- Closes the front of an air-bearing spindle just behind the blade, and keeps silicon slurry out.
- Datum: the housing's front face and the axis.
- Housing: 64 across, underside cut flat 25 below the axis to pass over the wafer. Four M3 threads at radius 26.5: two 45 degrees above the horizontal, two 25 degrees below it.
- Thrust bearing inside: bore 31, about 13 long, front face 0.1 proud of the housing. The cap must hold it back against up to 350 N of air pressure.
- Shaft: 20 across here, 40,000 rpm, never to be touched. Spent bearing air can leave along it.
- A blade guard seats on the cap, 6 ahead of the datum, under the same screws.
- 100 a year.

A rubbing seal wouldn't last at 40,000 rpm, so the outgoing air does the sealing. The cap's bore is 20.2 mm, which leaves 0.1 mm all round the shaft over a length of 11.5 mm. Air blows out through that ring and slurry stays outside.

Such a gap needs good centring, and screws in clearance holes can't give it. A spigot of 30.96 mm enters the bearing's 31 mm bore by 6.1 mm and does so. Spigot and bore are turned in one chucking.

The flange is 5.9 mm thick. With the bearing's 0.1 mm it puts the guard's seat at 6 mm. It presses on the bearing and not on the housing, so the bearing can't float. At 350 N each lower M3 screw carries about 110 N and each upper one 65 N, since the lower pair lies nearer the axis in height. That is little for an M3.

The flange is 64 mm across and has the housing's flat. Stainless 304 stands the water.

CAD program (OpenSCAD, mm):

```openscad
/* Nose cap. Its spigot centres it in the thrust bearing. Air leaves through its bore, and keeps the slurry out.
   x runs forward along the axis from the blade's seat, so the housing's front face lies at x = -20; z is up. */

$fn = 192;

CLEAR_M3 = 3.4;
BARREL_D = 64;
BARREL_FLAT = 25;
SHAFT_NECK = 20;
NOSE = -20;
NOSE_CAP = 6;
NOSE_SPIGOT = 6;
THRUST_BORE = 31;

// Places on a face across the spindle; the angles count from +y toward +z.
SEAT_X = -8;
SEAT_RADIUS = 26.5;
SEAT_ANGLES = [-25, 45, 135, 205];
SEAT_DEPTH = 20;

bore = SHAFT_NECK / 2 + 0.1;
spigot = THRUST_BORE / 2 - 0.02;
tip = NOSE - NOSE_SPIGOT;
back = NOSE + 0.1;
front = NOSE + NOSE_CAP;
chamfer = 0.5;
eps = 1;


// A profile of (radius, place along the spindle), revolved about x.
module turned(profile) {
    rotate([90, 0, 90])
        rotate_extrude()
            polygon(profile);
}


// The barrel's underside is cut back to pass over the wafer.
module barrel_flat() {
    translate([tip - eps, -BARREL_D, -BARREL_D])
        cube([front - tip + 2 * eps, 2 * BARREL_D, BARREL_D - BARREL_FLAT]);
}


// Clearance holes
module clear_holes() {
    for (angle = SEAT_ANGLES)
        rotate([angle, 0, 0])
            translate([SEAT_X - SEAT_DEPTH, SEAT_RADIUS, 0])
                rotate([0, 90, 0])
                    cylinder(d = CLEAR_M3, h = SEAT_DEPTH);
}


difference() {
    turned([
        [bore + chamfer, tip],
        [spigot - chamfer, tip],
        [spigot, tip + chamfer],
        [spigot, back],
        [BARREL_D / 2 - chamfer, back],
        [BARREL_D / 2, back + chamfer],
        [BARREL_D / 2, front - chamfer],
        [BARREL_D / 2 - chamfer, front],
        [bore, front],
        [bore, tip + chamfer]
    ]);
    barrel_flat();
    clear_holes();
}
```
